- Slides down over a pipette's tip holder and pushes the disposable tip off.
- Datum: the fitted tip's top face, height 0, upward on the axis.
- Tip collar: 7.4 mm inside, 8.8 mm outside. At the shortest reach the sleeve stays 2 mm above it.
- Tip holder inside the sleeve: 7.6 mm across at height 2, 7.7 at 4, 8.2 at 6, 13.4 at 61, 13.9 at 89.
- Driving ring above: 22.8 mm across, lower face at 84.5. Below that face it has a step of 20.3 mm, 2 mm long, then a 19 × 0.75 mm thread from 4 to 9 mm down.
- Friction O-ring, 19 × 1 mm, under the step: must hold the reach, which is set by hand over two turns.
- Stroke 6 mm; push 25 N, at worst 45 N.
- Wiped with 70% ethanol; low weight wanted.
- 10,000 a year.

The sleeve is a long, thin tube that has to fit closely over the holder yet land squarely on a narrow collar. Polypropylene is light and isn't attacked by ethanol, and the tube is injection moulded.

The lower end has an 8.0 mm bore. That clears the holder by about 0.2 mm all round and covers the collar from 8.0 to 8.8 mm, a ring of 10.6 mm². At 45 N the pressure is 4.3 MPa.

Above, the tube follows the holder's taper with about 0.3 mm of gap and a wall near 1.1 mm. It then opens into a bell that matches the ring's 22.8 mm.

The thread sets the reach by 0.75 mm a turn. Above it a 20.6 mm seat squeezes the O-ring's 1 mm cord into 0.8 mm, or 20%. The seat is 4 mm deep, so the O-ring stays in it when the sleeve is screwed down two turns.

The model, in CadQuery:

```python
"""Ejector sleeve. Its lower end is at z = 0, 2 mm above the fitted tip's top face; TIP_L, SLEEVE_Z and RING_Z count from the tip's lower end."""

import cadquery as cq

TIP_L = 71
TIP_GAP = 2  # at the shortest reach, so that a tip with a wide mouth can seat; the sleeve is drawn screwed home
SLEEVE_Z = TIP_L + TIP_GAP
RING_Z = 155.5
RING_D = 22.8
REACH_THREAD = (19, 0.75)
REACH_L = 5
FRICTION_SEAT = (20.6, 4)


def profile(*points):
    """Half a section through a round piece, from (diameter, z)."""
    return cq.Workplane("XZ").polyline([(d / 2, z) for d, z in points]).close()


top, shoulder, (seat, sunk) = RING_Z - SLEEVE_Z, 57.3, FRICTION_SEAT
end = top - sunk - REACH_L - 0.5

ribs = (  # ribs hold it on the core while the threaded collar unscrews
    cq.Workplane("XY", origin=(0, 0, shoulder + 1.3))
    .polarArray(7.95, 0, 360, 4)
    .rect(1.4, 1)
    .extrude(3, taper=0.6)
)
sleeve = profile(
    (8, 0), (10.4, 0), (10.6, 2), (10.9, 2), (16.1, shoulder), (21.2, shoulder + 4.5), (22.4, shoulder + 14), (RING_D, top),
    (seat + 0.5, top), (seat, top - 0.6), (seat, top - sunk), (REACH_THREAD[0], top - sunk), (REACH_THREAD[0], end), (18.1, end),
    (17.8, shoulder + 5.5), (13.9, shoulder + 1), (8.7, 3), (8.04, 2),
).revolve(360, (0, 0, 0), (0, 1, 0))

result = sleeve.union(ribs)
```
